In a damper's compression valve, a poppet lifts off this seat to let oil up and out to the sides. Heights are from the floor of the valve's cavity.

- Cavity: 24 mm bore; a 12 mm hole, 3.5 mm deep, in its floor brings the oil. The deck into which the valve screws is at 26 mm.
- Valve: its cage, 13 mm inside and 18 mm outside, reaches 24 mm below its head and must clamp the seat before the head meets the deck.
- Poppet: 11.5 mm, 45° cone, held down with 172 N.
- It must stay shut to at least 40 bar, yet pass 0.78 litres a second when open.
- Oil to 120 °C; the poppet closes at every stroke.
- 1,500 a year.

Two wishes pull on the bore: flow wants it wide, and the holding force wants it small. With 172 N, 40 bar allows 43 mm², or 7.4 mm. I take 7 mm, a stock drill, which holds 45 bar and passes the full flow at 20 m/s.

The flange is 18 mm across, like the cage that clamps it, and 2.3 mm thick. Under a 24 mm cage that holds the valve's head 0.3 mm off the deck, so the thread's pull goes into the seat. A spigot, 11.9 mm across and 3 mm long, centres it in the floor's hole.

The poppet's cone closes on the sharp upper edge of the bore. A seat of 42CrMo4 stands up to that hammering, and as a loose ring it can be renewed without the block. It is turned in one chucking, so that edge, face and spigot run true.

CAD program (OpenSCAD, mm):

```openscad
// Valve seat.

$fn = 96;

slip = 0.1;
edge = 0.5;
oil_d = 7;
cage_d = 18;
seat_spigot_d = 12;
seat_spigot_h = 3;
seat_t = 2.3;  // holds the valve's head 0.3 off the deck

module seat() {
    spigot_r = (seat_spigot_d - slip) / 2;

    rotate_extrude()
        polygon([
            [oil_d / 2, -seat_spigot_h],
            [spigot_r - edge, -seat_spigot_h],
            [spigot_r, -seat_spigot_h + edge],
            [spigot_r, 0],
            [cage_d / 2, 0],
            [cage_d / 2, seat_t],
            [oil_d / 2, seat_t]
        ]);
}

seat();
```
